- Holds a small tweeter still in front of a woofer, on the woofer's own axis.
- Datum: the front end of the woofer's steel pole; heights run forward.
- Pole: M4 thread on the axis; a 3.2 mm locating hole, 3.5 mm deep, 6.3 mm off the axis; opposite it, at the same distance, a 3.2 mm hole for the tweeter's two leads.
- Tweeter: 32 mm across, 9 mm high at its rim, 25 g, with solder tags 4 mm long behind.
- Moving coil former round the post: bore 25.5 mm, up to 18 mm high.
- A rubber collar, bore 21.7 mm, is glued round the post from 15 to 17.4 mm. The roll it belongs to moves up to 24.7 mm high, and is wider than the post.
- Grille cloth: 45 mm high. The dome stands 3 mm above the tweeter's rim.
- The pole gets hot at full power.
- 30,000 a year.

The foot stands on hot steel, so I mould the post in PA6-GF30, which stays stiff when warm where ABS would soften.

It is a hollow stem that opens into a cup. The stem starts at 21 mm across and widens slightly forward for draft; at the rubber collar it is about 21.6 mm, a close fit for glue. It keeps about 2 mm from the moving former.

The cup's back lies 26 mm high, just above the highest point of the moving roll. Its seat is at 28 mm, so the dome ends at 40 mm, 5 mm behind the cloth. A 32.3 mm bore takes the tweeter, with walls of about 1.9 mm. The bore is 0.3 mm wider than the tweeter and doesn't grip it, so the tweeter is glued in.

The hollow stem gives room for the tags and leads, and lets a screwdriver reach the M4 screw in the 2.5 mm floor. A peg on the underside, 3 mm across, keeps the floor's lead hole in line with the pole's. All of it pulls from the mould without slides.

The model, in CadQuery:

```python
"""Tweeter post. Stands on the pole at z = 0, and points forward."""

import math
import cadquery as cq

DRAFT = 1
BLEND = 0.6  # inside corners of the mouldings
FLOOR = 29
TWEETER_D = 32
TWEETER_H = 9
TWEETER_SEAT = 1
POST_THREAD = 4
POST_R = 10.5
POST_WALL = 2
POST_FLOOR = 2.5
LEAD_R = 6.3
LEAD_HOLE = 3.2
KEY_D, KEY_H = 3, 2.5  # a peg in the pole keeps the two lead holes in line


def slope(degrees):
    return math.tan(math.radians(degrees))


def turned(*points):
    """A solid of revolution from its (r, z) corners."""
    return cq.Workplane("XZ").polyline(points).close().revolve(360, (0, 0), (0, 1))


def peg(d, root, tip, draft=DRAFT):
    """A boss or core pin that narrows from its root to its tip."""
    return turned((0, root), (d / 2, root), (d / 2 - abs(tip - root) * slope(draft), tip), (0, tip))


seat = FLOOR - TWEETER_SEAT
top, lean, cup = seat + TWEETER_H, seat * slope(DRAFT), TWEETER_D / 2 + 0.15
post = turned(
    (0, 0), (POST_R, 0), (POST_R + lean, seat - POST_WALL), (cup + POST_WALL - 0.2, seat - POST_WALL),
    (cup + POST_WALL, top), (cup + 0.1, top), (cup, seat), (POST_R + lean - POST_WALL, seat),
    (POST_R - POST_WALL, POST_FLOOR), (0, POST_FLOOR),
)
for z in (POST_FLOOR, seat - POST_WALL):
    post = (
        post.edges("%CIRCLE")
        .filter(lambda e: abs(e.Center().z - z) < 0.01)
        .edges(cq.selectors.RadiusNthSelector(0))
        .fillet(BLEND)
    )

holes = (
    cq.Workplane("XY")
    .circle(POST_THREAD / 2 + 0.1)
    .moveTo(LEAD_R, 0)
    .circle(LEAD_HOLE / 2)
    .extrude(POST_FLOOR, both=True)
)
post = post.cut(holes).union(peg(KEY_D, 0, -KEY_H).translate((-LEAD_R, 0, 0)))

result = post
```
